Main knife of a folding pocket tool. Datum: its pivot axis, x along the stowed blade, y into the trough it lies in.

- It turns 180° on a 4.4 mm pin, in a 2.5 mm gap between washers.
- Trough: bottom at y 7, with 1.5 mm inside bends; ends at x 82. The bottom's front end, x -5.2, stops the open blade.
- The handle wall lies on the blade's -z side, 0.3 mm away. A leaf in it springs sideways behind the open tang, its end at x 4.8 to 5, y -2 to -3.7. It must wedge there and hold 50 N at the tip.
- Stowed, the leaf's 0.4 mm bump at (8.6, 0) must pull the blade shut. A 0.8 mm peg at (-2.45, -5.06) must block opening.
- The trough's side is cut away from x 12 to 36 for the thumb.

At least 60 mm of edge. Sweat and rain. 500,000 a year.

The blade is blanked from 2.5 mm 420 stainless, hardened to 55 HRC for the edge, then ground. It reaches x 81, with about 70 mm of edge.

The tang does most of the work. Its heel has a 10° ramp, slanted so that the leaf bears at its outer end, on a mean arm of 3.5 mm about the pivot: 50 x 81 / 3.5 = 1160 N. A shoulder at x 5.2 meets the trough's front end when open. A step at x -1.9 catches the peg. The pit for the bump is 0.2 mm off centre, so the bump draws the blade in.

Stowed, a kick beside the edge rests on the trough's bend. The edge, at y 5.6, stays 1.4 mm from the bottom and keeps sharp.

A 17 mm slot through the blade gives the thumb its hold. The faces are ground at 5° a side to 0.4 mm, then 20° a side at the edge.

CAD program (FreeCAD, mm):

```python
"""Knife."""

import math
import FreeCAD as App
import Part
from FreeCAD import Vector

BORE = 4.5
RIM_X = (-5.2, 82)
BUMP_AT = (8.6, 0)
PIT_AT, PIT_D, PIT_DEPTH = (BUMP_AT[0], BUMP_AT[1] - 0.2), 2.3, 0.5  # the pit lies a little off the bump, which so pulls the blade shut
LATCH_STEP = [(-1.9, -7), (-1.9, -4.45, 0.4), (-7, -4.45), (-7, -7)]
KNIFE_T = 2.5
TANG_R, HEEL, HEEL_ARM, HEEL_SLANT, HEEL_RAMP = 6.15, 4.8, 4.6, 8, 10  # the lock leaf wedges on the outer end of the heel's ground ramp
BLADE_ROOT = [(-RIM_X[0], -8.4, 0.6), (-RIM_X[0], -5.7, 0.8), (2, -5.7), (2, 5.6), (5.5, 5.6, 3), (8.6, 6.75, 1)]
KNIFE_EDGE = [(84, -5), (72.9, 4.4, 29), (10, 5.6)]
KNIFE = [*BLADE_ROOT, (9.2, 5.6, 0.5), KNIFE_EDGE[1], KNIFE_EDGE[0]]
SWEDGE = [(4, -8.5), (29, -10.3, 60), (68, -7.2)]  # a false edge along the back
THUMB_SLOT = [(12.2, -7.3, 1.5), (29.3, -8.3, 1.3), (29.3, -5.6, 1.6), (22.5, -3.3, 12), (13.6, -3.3, 2.2)]
BEVELS = [(edge, side * z, side * angle) for side in (1, -1) for edge, z, angle in ((KNIFE_EDGE, 0.2, 5), (KNIFE_EDGE, 0.02, 20), (SWEDGE, 0.7, 16))]


def corner_arc(before, corner, after):
    """Start, middle and end of the arc that rounds a corner."""
    x, y, radius = corner
    at = Vector(x, y, 0)
    way_in = (at - Vector(*before[:2])).normalize()
    way_out = (Vector(*after[:2]) - at).normalize()
    half = way_in.getAngle(way_out) / 2
    trim = radius * math.tan(half)
    inward = (way_out - way_in).normalize()
    return at - way_in * trim, at + inward * (radius / math.cos(half) - radius), at + way_out * trim


def profile(corners):
    """A closed outline from a list of corners."""
    points = []
    for i, corner in enumerate(corners):
        if len(corner) == 3:
            points.append(corner_arc(corners[i - 1], corner, corners[(i + 1) % len(corners)]))
        else:
            points.append((Vector(*corner),))
    edges = []
    for here, following in zip(points, points[1:] + points[:1]):
        if len(here) == 3:
            edges.append(Part.Arc(*here).toShape())
        edges.append(Part.LineSegment(here[-1], following[0]).toShape())
    return Part.Wire(edges)


def plate(corners):
    """An outline drawn in x and y, as thick as the knife."""
    return Part.Face(profile(corners)).extrude(Vector(0, 0, KNIFE_T)).translated(Vector(0, 0, -KNIFE_T / 2))


def path(edge):
    """Two straight lines with a rounded corner between them."""
    start, corner, end = edge
    a, middle, b = corner_arc(start, corner, end)
    return Part.Wire([
        Part.LineSegment(Vector(*start), a).toShape(),
        Part.Arc(a, middle, b).toShape(),
        Part.LineSegment(b, Vector(*end)).toShape(),
    ])


def bevel(edge, z, angle):
    """What the grinder takes off the knife along one edge."""
    rise = math.tan(math.radians(angle))
    reach = min(22, 3 / abs(rise))
    way = (Vector(*edge[1][:2]) - Vector(*edge[0])).normalize()
    across = Vector(-way.y, way.x, 0)
    top = 4 if angle > 0 else -4
    section = Part.makePolygon([
        Vector(*edge[0], z) + across * u + Vector(0, 0, v)
        for u, v in ((-1, -rise), (reach, reach * rise), (reach, top), (-1, top), (-1, -rise))
    ])
    return path(edge).makePipeShell([section], True, False, 1)


# a round tang, with a heel for the lock leaf and a step for the peg
heel = plate([(0, 0), (0, HEEL_ARM), (-HEEL, HEEL_ARM, 0.3), (-HEEL, 0)]).rotated(Vector(0, 0, 0), Vector(0, 0, 1), HEEL_SLANT)
tang = (
    Part.makeCylinder(TANG_R, KNIFE_T, Vector(0, 0, -KNIFE_T / 2))
    .fuse(heel)
    .removeSplitter()
    .cut(plate(LATCH_STEP))
)

bore = Part.makeCylinder(BORE / 2, 2 * KNIFE_T, Vector(0, 0, -KNIFE_T))

# the heel's ramp, which begins at the face toward the handle
slope = math.tan(math.radians(HEEL_RAMP))
ramp_outline = Part.makePolygon([
    Vector(-HEEL - slope, -10, KNIFE_T / 2 + 1),
    Vector(-HEEL + (KNIFE_T + 1) * slope, -10, -KNIFE_T / 2 - 1),
    Vector(-HEEL - 5, -10, -KNIFE_T / 2 - 1),
    Vector(-HEEL - 5, -10, KNIFE_T / 2 + 1),
    Vector(-HEEL - slope, -10, KNIFE_T / 2 + 1),
])
ramp = Part.Face(ramp_outline).extrude(Vector(0, 20, 0)).rotated(Vector(0, 0, 0), Vector(0, 0, 1), HEEL_SLANT)

pit = Part.makeCylinder(PIT_D / 2, PIT_DEPTH, Vector(*PIT_AT, -KNIFE_T / 2)).fuse(
    Part.makeCone(PIT_D / 2, 0, 0.3 * PIT_D, Vector(*PIT_AT, -KNIFE_T / 2 + PIT_DEPTH))
)

knife = (
    tang
    .fuse(plate([*KNIFE, (84, -10.1), (29, -10.1, 60)]))
    .removeSplitter()
    .cut(bore)
    .cut(plate([(29, -10.9), (85, -10.9), (85, -1.9), (62, -6.3, 100)]))
    .cut(ramp)
    .cut(pit)
    .cut(plate(THUMB_SLOT))
)
for edge, z, angle in BEVELS:
    knife = knife.cut(bevel(edge, z, angle))

result = knife.removeSplitter()
Part.show(result)
```
